Design the link between a rotating robot column and the moving end of the cable chain beneath it. The chain's end bracket is in place first; then the column is lowered over it, and from that moment only the column's top side can be reached.

Datum: the bracket's top face, with x radial and y along the direction of travel. The bracket has two M8 threads, 14 mm deep, at y = ±10. The column's disc has its underside 67 mm above the datum, is 27 mm thick and has two 9 mm holes at y = ±28. The bracket's pad is 36 mm wide in x and about 90 mm long.

Allow 300 N along y in either direction, reversing with every turn of the column. Dry, up to 55 °C. We build 400 a year.

Two pairs of screws from above solve the access problem. The lower pair goes in before the column arrives, the upper pair through the column's disc afterwards.

The part is a block of 6061-T6, 25 × 75 mm and 67 mm high to fill the gap, sawn from bar and milled. At y = ±10 it has 9 mm holes with 15 mm counterbores that go down to 30 mm above the foot, so M8 × 40 screws reach 10 mm into the bracket. At y = ±28 the top has M8 threads 21 mm deep.

The 75 mm length lies along the pull. 300 N at 67 mm height is 20 N m, which puts only about 420 N on a lower screw and 310 N on an upper one. The thinnest places are 5 mm of wall, at both sides of each counterbore and between the two; they carry no screw load.

CAD program (CadQuery, mm):

```python
"""Chain driver."""

import cadquery as cq

PITCH = {8: 1.25}
CLEAR = {8: 9}
SINK = {8: 15}
TAP_DRILL = {8: 6.8}

DECK_Z = 141
CHAIN_SECTION = (86, 58)
CHAIN_BEND = 145
CHAIN_TOP = DECK_Z + 2 * CHAIN_BEND + CHAIN_SECTION[1]
CHAIN_PAD = 14
DISC_UNDER = 570
DRIVER_BAR = (25, 75)
DRIVER_HEIGHT, DRIVER_GRIP = DISC_UNDER - CHAIN_TOP - CHAIN_PAD, 30
DRIVER_FEET, DRIVER_SPOTS = [(0, -10), (0, 10)], [(0, -28), (0, 28)]
TAP_DEPTH = 21


def drilled_depth(size, depth):
    """A tap needs two pitches of drilled hole under its tip."""
    return depth + 2 * PITCH[size]


result = (
    cq.Workplane("XY")
    .box(*DRIVER_BAR, DRIVER_HEIGHT, centered=(True, True, False))
    .faces(">Z")
    .workplane()
    .pushPoints(DRIVER_FEET)
    .cboreHole(CLEAR[8], SINK[8], DRIVER_HEIGHT - DRIVER_GRIP)
    .pushPoints(DRIVER_SPOTS)
    .hole(TAP_DRILL[8], drilled_depth(8, TAP_DEPTH))
    .pushPoints(DRIVER_SPOTS)
    .hole(8, TAP_DEPTH)
)
```
